- Hollow arm behind a drone's wing that carries a tilting rotor and its cables.
- Datum: centre of the socket in the front boom's rear face. The socket is 26.3 x 19.3 mm with rounded corners, 20.5 mm deep; the face is 33 mm wide and 58 mm high, from 13.4 mm below the datum to 44.6 mm above it, with corners of 14.5 mm radius.
- Rotor head, a permanent joint: its neck, 27.4 x 34 mm, begins 220 mm aft and 99 mm up, and rises aft at 4°. It has a spigot 24.8 x 31.4 mm, 10 mm long.
- In hover the rotor's 356 mm disc lies level, centred 266 mm aft and 24 mm up. Keep 15 mm clear of it.
- Rotor lift up to 30 N, at the disc's centre.
- Three 3 mm motor leads enter through a sealing bush, 9 mm across and 14 mm long, 209 mm aft, 98 mm up and 19 mm to port.
- A carbon strip 6 x 1 mm runs along the underside from the front boom to 194 mm aft.
- Two per aircraft, 80 a year. Rain.

The disc decides the shape. It begins 88 mm behind the joint, so the boom climbs steeply straight after the wing and passes about 21 mm above the blades.

The joint decides the strength: 30 N x 266 mm = 8 N m. The spigot is 26 x 19 mm outside, with walls of 2 mm. Its section modulus is about 690 mm³, which gives 12 MPa, near a quarter of what sintered PA12 bears. A plate 4 mm thick at its root leads the load into the skin. The spigot is hollow, so all cables pass through it.

Sintering suits a bent, tapering tube with joints at both ends; a straight bought tube couldn't make the climb. The wall is 1.1 mm. A groove lets the carbon strip lie flush in the underside, across the seam, with a rib of nylon behind it.

At the rear the boom has a pocket for the rotor head's spigot. Beside it a boss, slanted by 30°, holds the bush, so the leads enter in a gentle bend.

CAD program (CadQuery, mm):

```python
"""Rear boom. x runs to port, y aft, z up; the brief's datum lies at x = 0, y = 186.3, z = 203.5."""

import math
import cadquery as cq

GLUE = 0.3  # play across a bonded or sliding seat in a sintered piece
GAP = 0.3  # play at the end of the carbon strip
FAR = 600  # a cut that goes right through
HULL_WALL = 0.9
BOOM_WALL = 1.1
BOOM_SEAM = 186.3
FRONT_PIVOT_Y, FRONT_PIVOT_Z, REAR_PIVOT_Y, REAR_PIVOT_Z = -228, 203, 452, 306
NECK_LENGTH, NECK_HALF, NECK_HEIGHT, NECK_CORNER = 46, 13.7, 34, 5.5
OVER_TILT = 4
REAR_NECK_Y, REAR_NECK_Z = REAR_PIVOT_Y - NECK_LENGTH * math.cos(math.radians(OVER_TILT)), REAR_PIVOT_Z - NECK_LENGTH * math.sin(math.radians(OVER_TILT))
BOOM_ROWS = [
    (FRONT_PIVOT_Y + NECK_LENGTH, NECK_HALF, FRONT_PIVOT_Z - NECK_HEIGHT / 2, FRONT_PIVOT_Z + NECK_HEIGHT / 2, NECK_CORNER),
    (-150, 15, 183, 223, 12),
    (-105, 15.5, 181, 226, 14),
    (-62, 16, 178, 229, 14),
    (-30, 16.5, 176, 239, 13),
    (10, 17, 174, 245, 12),
    (100, 17, 174, 240, 14),
    (150, 17, 180, 241, 14.5),
    (186, 16.5, 190, 248, 14.5),
    (215, 16, 206, 261, 14.5),
    (250, 15.5, 236, 282, 14),
    (285, 15, 260, 299, 14),
    (320, 15, 274, 310, 14),
    (365, 14.5, 282, 317, 12),
    (REAR_NECK_Y, NECK_HALF, REAR_NECK_Z - NECK_HEIGHT / 2, REAR_NECK_Z + NECK_HEIGHT / 2, NECK_CORNER),
]
SPIGOT_LENGTH, NECK_SPIGOT = 10, (24.8, 31.4, 6)
SEAM_SPIGOT, SEAM_SPIGOT_Z, SEAM_LENGTH, SEAM_WALL, SEAM_PLATE = (26, 19, 8), 203.5, 20, 2, 4  # carries the rear rotor's 8 N m
KEEL_WIDTH = 6
KEEL_THICK = 1
KEEL_ENDS = (-150, 380)
LEAD_D = 3
ENTRY_X = 19
ENTRY_Z = -57
ENTRY_SLANT = 30
LEAD_BUSH = (9, 14)
LEAD_CIRCLE = 4.2  # the bush has a close hole for each lead


def slab(x0, x1, y0, y1, z0, z1):
    return cq.Workplane("XY", origin=(x0, y0, z0)).box(x1 - x0, y1 - y0, z1 - z0, centered=False)


def across_y(y, z=0):
    """The sketch plane across the aircraft at y; its normal points forward."""
    return cq.Plane((0, y, z), (1, 0, 0), (0, -1, 0))


def rounded_rect(plane, width, height, corner):
    wire = cq.Workplane(plane).rect(width, height).val()
    return wire.fillet2D(corner, wire.Vertices())


def steps(first, last, count):
    return [first + (last - first) * k / (count - 1) for k in range(count)]


def row_at(rows, at):
    """The row at any station, on curves that pass through the given rows and never overshoot them."""
    rates = [[(v - u) / (b[0] - a[0]) for u, v in zip(a, b)] for a, b in zip(rows, rows[1:])]
    slopes = [rates[0], *([2 * p * q / (p + q) if p * q > 0 else 0 for p, q in zip(a, b)] for a, b in zip(rates, rates[1:])), rates[-1]]
    k = min(max(sum(row[0] <= at for row in rows) - 1, 0), len(rows) - 2)
    span = rows[k + 1][0] - rows[k][0]
    t = (at - rows[k][0]) / span
    return tuple((1 + 2 * t) * (1 - t) ** 2 * a + t * t * (3 - 2 * t) * b + span * t * (1 - t) * ((1 - t) * p - t * q)
                 for a, b, p, q in zip(rows[k], rows[k + 1], slopes[k], slopes[k + 1]))


def boom(stations, wall=0):
    sections = []
    for y in stations:
        (_, half, z0, z1, corner), behind = row_at(BOOM_ROWS, y), row_at(BOOM_ROWS, y + 1)
        z0, z1 = z0 + wall * math.hypot(1, behind[2] - z0), z1 - wall * math.hypot(1, behind[3] - z1)
        sections.append(rounded_rect(across_y(y, (z0 + z1) / 2), 2 * (half - wall), z1 - z0, corner - wall))
    return cq.Workplane(obj=cq.Solid.makeLoft(sections))


REAR_HEAD = cq.Plane((0, REAR_PIVOT_Y, REAR_PIVOT_Z), (1, 0, 0), (0, 1, 0)).location
REAR_NECK = REAR_HEAD * cq.Location((0, 0, 0), (1, 0, 0), OVER_TILT)
LEAD_ENTRY = cq.Location((ENTRY_X, 0, ENTRY_Z), (0, 1, 0), 180 + ENTRY_SLANT)  # in a head; z points into the boom


def spigot(plane, size, grow, length):
    width, height, corner = size
    outline = rounded_rect(plane, width + 2 * grow, height + 2 * grow, corner + grow)
    return cq.Workplane(plane).add(outline).toPending().extrude(length)


def keel(width, outer, inner, past=0):
    """A band along the boom's underside, from outer to inner under its skin."""
    def line(depth):
        ys = steps(KEEL_ENDS[0] - past, KEEL_ENDS[1] + past, 40)
        return [(y, row_at(BOOM_ROWS, y)[2] + depth * math.hypot(1, row_at(BOOM_ROWS, y + 0.5)[2] - row_at(BOOM_ROWS, y - 0.5)[2])) for y in ys]

    lower, upper = line(outer), line(inner)
    return (
        cq.Workplane("YZ", origin=(-width / 2, 0, 0))
        .spline(lower)
        .lineTo(*upper[-1])
        .spline(upper[-2::-1], includeCurrent=True)
        .close()
        .extrude(width)
    )


def keel_groove():
    return keel(KEEL_WIDTH + GLUE, -2, KEEL_THICK + GLUE / 2, GAP)


def keel_rib():
    return keel(KEEL_WIDTH + GLUE + 2 * HULL_WALL, -2, KEEL_THICK + GLUE / 2 + HULL_WALL, GAP + HULL_WALL)


def lead_entry(neck):
    """The slanted boss for the motor leads' bush, and its bore."""
    d, length = LEAD_BUSH
    place = cq.Plane(neck * LEAD_ENTRY)
    boss = cq.Workplane(place).circle((d + 2.4) / 2).extrude(length + 5)
    seat = cq.Workplane(place).workplane(offset=-3).circle((d + 0.1) / 2).extrude(length + 3)
    passage = cq.Workplane(place).circle((LEAD_CIRCLE + LEAD_D + 0.2) / 2).extrude(length + 12)
    return boss, seat.union(passage)


seam, end = across_y(BOOM_SEAM, SEAM_SPIGOT_Z), cq.Plane(REAR_NECK * cq.Location((0, 0, -NECK_LENGTH)))
(boss, bore), stations = lead_entry(REAR_NECK), steps(BOOM_SEAM - 2 * SEAM_LENGTH, REAR_NECK_Y + 2, 22)
room = (
    boom(stations, BOOM_WALL)
    .intersect(slab(-FAR, FAR, BOOM_SEAM + SEAM_PLATE, REAR_NECK_Y - SPIGOT_LENGTH + 1, 0, FAR))
    .cut(keel_rib())
)
part = boom(stations)
for plane in (seam, end):
    part = part.cut(cq.Workplane(plane).rect(FAR, FAR).extrude(FAR))
part = (
    part.cut(room)
    .union(spigot(seam, SEAM_SPIGOT, 0, SEAM_LENGTH))
    .union(boss)
    .cut(spigot(across_y(BOOM_SEAM + SEAM_PLATE + 0.5, SEAM_SPIGOT_Z), SEAM_SPIGOT, -SEAM_WALL, SEAM_LENGTH + SEAM_PLATE + 1))
    .cut(spigot(end, NECK_SPIGOT, GLUE / 2, -SPIGOT_LENGTH - 0.5))
    .cut(bore)
    .cut(keel_groove())
)

result = part
```
